This is the outermost layer of a small operating panel on a slope of 28°, beside the opening where an operator pours in water or 15% glycol, and it must keep spills away from the circuit board below. It lies in a well 2 mm deep with a floor of 116.6 × 82.6 mm and corners of 2.8 mm radius; from the middle of that floor, openings of 54.4 × 19.4 and 40.4 × 15.4 mm for two lit readouts are centred at (26.5, 22) and (32.5, 0), five key openings of 16.6 × 13.6 mm stand 21 mm apart from (-39, -26.5) to (45, -26.5), and six small lamps shine through on the left. The soft keys end flush with the floor and are worked by finger through this layer; 2,000 a year.

Readouts must be seen and keys pressed, yet no water may pass. Any hole in this layer would need a seal of its own, so I leave it whole: one clear sheet over every opening.

It is die cut from self-adhesive PET film. PET is clear, stands water and glycol, and bends many times without cracking. At 0.2 mm it is thin enough to dip under a fingertip and pass the push on to the key just beneath.

The sheet measures 116 × 82 mm with corners of 2.5 mm, so a gap of 0.3 mm runs all round and it can be laid in without riding up the wall of the well. The opening nearest to the edge is the large readout, which ends 26.5 + 27.2 = 53.7 mm from the middle. That leaves 58 - 53.7 = 4.3 mm of glued film as the narrowest barrier.

The part in build123d (millimetres):

```python
"""Overlay. One unbroken film that keeps spilt water out; readouts and lamps are seen, and the keys pressed, through it."""

from build123d import *

PANEL = (117, 83)
OVERLAY_T = 0.2


def pads(places, size, radius, span, mode=Mode.ADD, taper=0):
    """A rounded rectangle at each place, from the first value along its axis to the second, narrowing by taper."""
    with BuildSketch(Plane.XY.offset(span[0])) as sketch:
        RectangleRounded(*size, radius) if radius else Rectangle(*size)
    pad = extrude(sketch.sketch, span[1] - span[0], taper=taper, mode=Mode.PRIVATE)
    with Locations(*places):
        add(pad, mode=mode)


ORIGIN = [Location()]

with BuildPart() as part:
    pads(ORIGIN, (PANEL[0] - 1, PANEL[1] - 1), 2.5, (0, OVERLAY_T))

result = part.part
```
